- Carries a lift motor at the end of a drone's arm, inside a thin fairing that bears no load.
- Datum: the motor's axis where it crosses the arm's axis.
- Motor: base 46 mm across, seated 13 mm up, four M4 screws on a 36 mm circle, driven from below.
- Arm tube: 36.4 mm bore, ending 50 mm inboard. A 2 mm pin enters from below, 64 mm inboard.
- Speed controller, 46 x 12 x 26 mm and 45 g, hangs beside it on two M3 screws 37 mm apart. Its leads arrive through the tube.
- The fairing has a round mouth of 97 mm, through which this part goes in before sliding onto the tube, and a pad 19 mm down and 20 mm outboard that wants steadying.
- Loads: 59 N of lift, 2.2 N m of motor torque, 2 N m of tilting moment.
- 600 a year.

At the tube's end the bending is 59 N x 50 mm + 2 N m = 5 N m. Stiffness matters more than strength, since tilt here moves the blade tips. A channel gives it cheaply in weight: a 3 mm top with 1.8 mm webs, 24 mm deep at the tube and 9 mm at the far end, where little moment is left.

Thin webs, a round spigot and a side ledge in one piece suit investment casting in A356. At 600 a year that beats milling each from solid. Only the motor's seat, the spigot, its shoulder and the screw seats are milled.

The spigot is 36.1 mm across and 20 mm long, bored to 33 mm so that the leads pass. Its bending stress is about 4 MPa. The ledge, 9.6 mm wide, takes the speed controller. A 12 mm foot reaches down to the fairing's pad. Spot faces of 8.5 mm give the M4 heads a flat seat.

The part in build123d (millimetres):

```python
"""Motor mount."""

from build123d import *

ROTOR_R = 600
GLUE, ROUND_GLUE = 0.1, 0.15  # bond lines on flats and round seats
CLEAR = {2: 2.4, 2.5: 2.9, 3: 3.4, 4: 4.5}
PIN_HOLE_D = 2.02
CHAMFER = 0.5
TUBE_D, TUBE_WALL, TUBE_END = 38, 0.8, 550
PLUG_SEAT_D = TUBE_D - 2 * (TUBE_WALL + ROUND_GLUE)
CUP_PIN_AT = 536
SEAT_Z = -19
MOTOR_Z, MOUNT_T, MOUNT_WEB, MOUNT_W, MOUNT_CORNER = 13, 3, 1.8, 38.6, 6
MOUNT_ROOT, MOUNT_WALL, MOUNT_SPIGOT, MOUNT_BORE_D = TUBE_END - ROTOR_R, 2, 20, 33
MOUNT_DEEP, MOUNT_SHALLOW, MOUNT_FOOT_W = 24, 9, 12  # the webs' depth at the tube and at the far end
MOUNT_EYE_D, MOUNT_WINDOW, MOUNT_WAY_D, MOUNT_WAY_Z = 20, (20, 18), 20, -2
CAST_R = 1
SPOT_D, SPOT_DEPTH = 8.5, 0.4  # machined seats for the heads of the motor's screws
ESC_L = 46
ESC_W = 12
ESC_X = -10
ESC_PITCH = 37
LEDGE_W = 9.6
ESC_Y = (MOUNT_W + ESC_W) / 2
ESC_SCREWS = [(ESC_X + side * ESC_PITCH / 2, ESC_Y) for side in (-1, 1)]
MOTOR_PCD = 36
BASE = (Align.CENTER, Align.CENTER, Align.MIN)
TOP = (Align.CENTER, Align.CENTER, Align.MAX)
CUT = Mode.SUBTRACT


def mount_blank(stock):
    """About the motor's axis, with so much stock on the motor's seat, the spigot and its shoulder."""
    half, inside, under = MOUNT_W / 2, MOUNT_ROOT + MOUNT_WALL, MOTOR_Z - MOUNT_T
    with BuildPart() as mount:
        with BuildSketch(Plane.XY.offset(MOTOR_Z)) as plan:
            Polygon((MOUNT_ROOT, -half), (half, -half), (half, half), (MOUNT_ROOT, half), align=None)
            fillet(plan.vertices(), MOUNT_CORNER)
        extrude(amount=-MOUNT_DEEP)
        with BuildSketch(Plane.XY.offset(under)) as room:
            Polygon((inside, MOUNT_WEB - half), (half - MOUNT_WEB, MOUNT_WEB - half), (half - MOUNT_WEB, half - MOUNT_WEB), (inside, half - MOUNT_WEB), align=None)
            fillet(room.vertices(), MOUNT_CORNER - MOUNT_WEB)
        extrude(amount=-MOUNT_DEEP, mode=CUT)
        fillet(mount.faces().filter_by(Plane.XY).sort_by(Axis.Z)[-2].edges(), CAST_R)
        with BuildSketch(Plane.XZ):
            Polygon((inside + MOUNT_CORNER, MOTOR_Z - MOUNT_DEEP), (half, MOTOR_Z - MOUNT_DEEP), (half, MOTOR_Z - MOUNT_SHALLOW), (half - MOUNT_CORNER, MOTOR_Z - MOUNT_SHALLOW), align=None)
        extrude(amount=half, both=True, mode=CUT)
        with Locations((half - MOUNT_WEB / 2, 0, SEAT_Z + GLUE)):
            Box(MOUNT_WEB, MOUNT_FOOT_W, under - SEAT_Z, align=BASE)
        with BuildSketch(Plane.XY.offset(under)) as ledge:
            with Locations((ESC_X, half)):
                Rectangle(ESC_L - 1, LEDGE_W, align=(Align.CENTER, Align.MIN))
            fillet(ledge.vertices().group_by(Axis.Y)[-1], 4)
        extrude(amount=MOUNT_T)
        if stock:
            extrude(mount.faces().sort_by(Axis.Z)[-1].split(Plane.YZ.offset(inside + MOUNT_CORNER)), stock)
        with BuildSketch():
            tip, seat, bore = MOUNT_ROOT - MOUNT_SPIGOT, PLUG_SEAT_D / 2 + stock, MOUNT_BORE_D / 2
            Polygon((tip, bore), (MOUNT_ROOT, bore), (MOUNT_ROOT, 0), (inside, 0), (inside, half), (MOUNT_ROOT - stock, half), (MOUNT_ROOT - stock, seat), (tip, seat), align=None)
        revolve(axis=Axis.X)
        with Locations(Pos(MOUNT_ROOT, 0, 0) * Rot(0, 90, 0)):
            Cylinder(bore, MOUNT_SPIGOT, align=TOP, mode=CUT)
            with Locations((-MOUNT_WAY_Z, 0, 0)):
                Cylinder(MOUNT_WAY_D / 2, MOUNT_WALL, align=BASE, mode=CUT)
        with BuildSketch(Plane.XY.offset(under)):
            Circle(MOUNT_EYE_D / 2)
            with Locations(((inside - MOTOR_PCD / 2) / 2, 0)):
                RectangleRounded(*MOUNT_WINDOW, 5)
        extrude(amount=MOUNT_T + stock, mode=CUT)
    return mount.part


with BuildPart() as mount:
    add(mount_blank(0))
    chamfer(mount.faces().sort_by(Axis.X)[0].outer_wire().edges(), CHAMFER)
    with Locations((0, 0, MOTOR_Z)):
        with PolarLocations(MOTOR_PCD / 2, 4, 45):
            Hole(CLEAR[4] / 2, MOUNT_T)
        with Locations(*ESC_SCREWS):
            Hole(CLEAR[3] / 2, MOUNT_T)
    with Locations((0, 0, MOTOR_Z - MOUNT_T + SPOT_DEPTH)):
        with PolarLocations(MOTOR_PCD / 2, 4, 45):
            Cylinder(SPOT_D / 2, SPOT_DEPTH + CAST_R, align=TOP, mode=CUT)
    with Locations((CUP_PIN_AT - ROTOR_R, 0, -PLUG_SEAT_D / 2)):
        Cylinder(PIN_HOLE_D / 2, 6, mode=CUT)

result = mount.part
```
